Provide the threaded sleeve that joins a paint atomizer's front cover to its valve body and presses the electrode unit's front seal. From its rear end:

- the valve body's male thread, M106 x 1.5, lies from 2.1 to 20 mm
- the front cover's male thread, also M106 x 1.5, lies from 30.8 to 38.9 mm; its 117 mm shoulder stands at 41.4 mm
- the electrode unit's face is at zero, with an O-ring of 112.5 mm mean diameter; its outer lip, bored 119 mm, reaches forward to 2.9 mm

Air at 4 bar under the cover, between diameters of 99.5 and 62.6 mm, pulls the cover forward. Fitters need a firm hold with a large spanner, with paint on their gloves. High voltage is close by, and the outside is wiped with solvent. Quantity: 300 a year.

The air pulls with 4,700 mm² × 0.4 = 1.9 kN, which is light work for a plastic this size. Acetal stands solvent, and it insulates: its surface takes up charge near the electrodes, but cannot give it all up in one spark as loose metal would. The small sparks that remain can still light solvent vapour, so the nut is wiped only with the high voltage off, and with a solvent whose flash point lies well above the booth's temperature. I turn it from tube.

One M106 x 1.5 thread runs right through, so body and cover share a single cut and lie on one axis. The nut is 41 mm long, which leaves 0.4 mm to the cover's shoulder: the cover then stops on what it clamps inside, and not on the nut.

The outside is 117 mm, level with the cover and 1 mm clear of the electrode unit's lip all round. Six flats, 110 mm across, run over the front 28 mm for the spanner. They leave 2 mm outside the thread; even a ring that thin all round would see only 1,900 / 680 = 2.8 MPa. The rear 13 mm stay round, for a full face on the O-ring.

The model, in CadQuery:

```python
"""Rear nut."""

import cadquery as cq

EDGE = 0.3
COVER_THREAD = 106
COVER_D, REAR_NUT_L, FLATS, FLATS_ACROSS, FLATS_L, FLATS_ROUND, FLATS_ANGLE = 117, 41, 6, 110, 28, 3, 5

FLAT_ANGLES = [FLATS_ANGLE + 360 / FLATS * k for k in range(FLATS)]

nut = (
    cq.Workplane("XY")
    .circle(COVER_D / 2)
    .circle(COVER_THREAD / 2)
    .extrude(REAR_NUT_L)
    .edges("%CIRCLE")
    .chamfer(EDGE)
)

flat = (
    cq.Workplane("XY")
    .box(4 * FLATS_ROUND, COVER_D / 2, 2 * FLATS_L, centered=(False, True, False))
    .edges("|Y")
    .fillet(FLATS_ROUND)
    .translate((FLATS_ACROSS / 2, 0, REAR_NUT_L - FLATS_L))
)
for angle in FLAT_ANGLES:
    nut = nut.cut(flat.rotate((0, 0, 0), (0, 0, 1), angle))

result = nut
```
